A small lamp sits under the foam wing of a toy aircraft and has to be seen from below. This part holds and protects it, and also gives the screw from above something to bite.

Datum: wing underside z = 0, screw axis at x = y = 0, y forward; mm.
- Screw: 1.4 × 5 self-tapping, through a 1 thick washer. The washer's free seat on the foam is at z = 4.1. The foam may be squeezed by 0.3, no more.
- Holes in the foam: about 3.5 across for the screw, and 1.9 across by 1.9 deep at y = 4.5.
- Lamp: 2 wide, 1.6 high, 5 long, behind the screw, its leads leaving rearward. It is glued in with clear silicone.
- It must not turn on its single screw.
- Landings knock it.
- 400,000 a year, moulds without side cores.

Light has to pass and a screw has to hold, so clear polycarbonate suits, injection moulded and parted at the face that lies on the foam.

The body is a trough 4.3 mm wide, 14.4 mm long and 2.8 mm deep. Its room for the lamp is 2.2 mm wide, 1.75 mm deep and 5.5 mm long, and is open at the rear for the leads. About 1.05 mm of plastic remains beside and below the lamp.

A boss 3.3 mm across rises 3.8 mm through the foam. The washer lands on it after squeezing the foam by 0.3 mm, so a hard-driven screw can't crush the wing. The screw bites 4 mm deep in a 1.2 mm pilot that goes down 5 mm.

A 1.6 mm peg in the second hole stops the cover turning. The lower edges are rounded by 1 mm, except at the open end.

The outer walls of the trough and the walls of the lamp's room have 1° of draft, narrowing downward; without it the clear faces would scuff as they leave the mould. That takes 0.05 mm a side from the trough at its bottom and 0.03 mm a side from the room, which is still 2.14 mm wide at its floor for the 2 mm lamp.

CAD program (FreeCAD, mm):

```python
"""Nose light cover. Short clear trough under the wing, with its screw at the origin and a peg against turning."""

import math
import FreeCAD as App
import Part
from FreeCAD import Vector

DRAFT = 1
SCREW_D = 1.4
SCREW_LONG = 5
PC_PILOT_D = 1.2
BOSS_D = 3.2
WING_UNDER = 21
COLLAR_Z = 24.8
LENS_W = 4.3
LENS_H = 2.8
LENS_WALL = 1.05
LENS_GROOVE = 2.2
NOSE_LENS_FRONT, NOSE_GROOVE_FRONT, NOSE_LENS_REAR = 6, -2.9, -8.4  # from its screw
PEG_Y, PEG_D, PEG_H = 4.5, 1.6, 1.6


def outline(width, rear, front, z, corner=0):
    """Rectangle at z, with its front corners rounded if a corner radius is given."""
    x = width / 2
    if not corner:
        return Part.makePolygon([
            Vector(-x, rear, z), Vector(x, rear, z), Vector(x, front, z), Vector(-x, front, z), Vector(-x, rear, z),
        ])
    cx, cy = x - corner, front - corner
    up = Vector(0, 0, 1)
    return Part.Wire([
        Part.makeLine(Vector(-x, rear, z), Vector(x, rear, z)),
        Part.makeLine(Vector(x, rear, z), Vector(x, cy, z)),
        Part.makeCircle(corner, Vector(cx, cy, z), up, 0, 90),
        Part.makeLine(Vector(cx, front, z), Vector(-cx, front, z)),
        Part.makeCircle(corner, Vector(-cx, cy, z), up, 90, 180),
        Part.makeLine(Vector(-x, cy, z), Vector(-x, rear, z)),
    ])


def drafted(width, rear, front, z0, z1, angle, corner=0):
    """The plan at z0, drawn to z1 with walls that lean in by the angle."""
    inset = abs(z1 - z0) * math.tan(math.radians(angle))
    near = outline(width, rear, front, z0, corner)
    far = outline(width - 2 * inset, rear + inset, front - inset, z1, corner - inset if corner else 0)
    return Part.makeLoft([near, far], True, True)


def cone(d, height, draft, base):
    """Round, d across at its base, narrowing upward by the draft."""
    far = d / 2 - height * math.tan(math.radians(draft))
    return Part.makeCone(d / 2, far, height, base)


def nose_lens_groove():
    """The room for the light, open at the rear for its leads."""
    # runs 1 mm past the rear wall, to cut it open
    return drafted(LENS_GROOVE, NOSE_LENS_REAR - 1, NOSE_GROOVE_FRONT, 0, LENS_WALL - LENS_H, DRAFT)


top = COLLAR_Z - WING_UNDER
lens = drafted(LENS_W, NOSE_LENS_REAR, NOSE_LENS_FRONT, 0, -LENS_H, DRAFT, corner=1.5)

# bottom edges, all but the rear one
bottom = [
    e for e in lens.Edges
    if abs(e.CenterOfMass.z + LENS_H) < 0.01 and e.CenterOfMass.y > NOSE_LENS_REAR + 1
]
lens = lens.makeFillet(1, bottom)

boss = cone(BOSS_D + 0.1, top, DRAFT, Vector(0, 0, 0))
peg = cone(PEG_D, PEG_H, DRAFT, Vector(0, PEG_Y, 0))
lens = lens.fuse([boss, peg]).removeSplitter()

# countersunk pilot hole, down from the top of the boss
down = Vector(0, 0, -1)
sink_r = SCREW_D / 2 + 0.05
pilot = Part.makeCylinder(PC_PILOT_D / 2, SCREW_LONG, Vector(0, 0, top), down)
sink = Part.makeCone(sink_r, 0, sink_r / math.tan(math.radians(60 / 2)), Vector(0, 0, top), down)
lens = lens.cut(pilot.fuse(sink)).cut(nose_lens_groove())

result = lens.removeSplitter()
Part.show(result)
```
